A reclining chair is moved by a linear actuator whose rear eye hangs on a 12 mm pin between two of these pieces. Measured from the pin's axis, the flat front face of a square steel cross tube lies 20 mm behind; the tube is 40 mm high, centred on the pin, with corners of 5 mm radius. The eye is 9 mm wide, reaches about 13 mm round the pin and needs 10 mm between the two pieces; the pin is made to length. The actuator pushes and pulls with up to 6,000 N, shared by the pair, at 27 to 29° above the horizontal, and swings only by those few degrees. It works indoors under a cover. We need 3,000 a year.

Each lug takes 3,000 N. I cut it by laser from 8 mm S235 and weld it to the tube, to be coated with the frame; a flat piece needs no tool.

The tube's corners leave 30 mm of flat face, so the lug is 30 mm high and its whole rear edge meets flat steel. The pin sits 20 mm ahead of that edge. The load's upward part, about 1,450 N, bends the root with 29 N m: 24 MPa on 8 x 30, plus 11 MPa of direct pull. The pin bears on 12 x 8 mm, or 31 MPa.

The hole is 12.2 mm, which lets the pin slide in. It is plugged while the frame is coated, since powder of up to 0.1 mm a side would take up all of that play. The front ends 15 mm ahead of the pin, with corners of 13 mm radius that follow the eye's round shape and leave about 9 mm of steel in front of the hole.

The model, in CadQuery:

```python
"""Anchor lug."""

import cadquery as cq

LINK_T = 8
PIVOT_D = 12
TUBE = 40
TUBE_WALL = 3

half = TUBE / 2 - TUBE_WALL - 2

result = (
    cq.Workplane("XY", origin=(-half, 0, 0))
    .box(half + TUBE / 2, 2 * half, LINK_T, centered=(False, True, False))
    .edges("|Z and <X")
    .fillet(13)
    .faces(">Z")
    .workplane(origin=(0, 0, 0))
    .hole(PIVOT_D + 0.2)
)
```
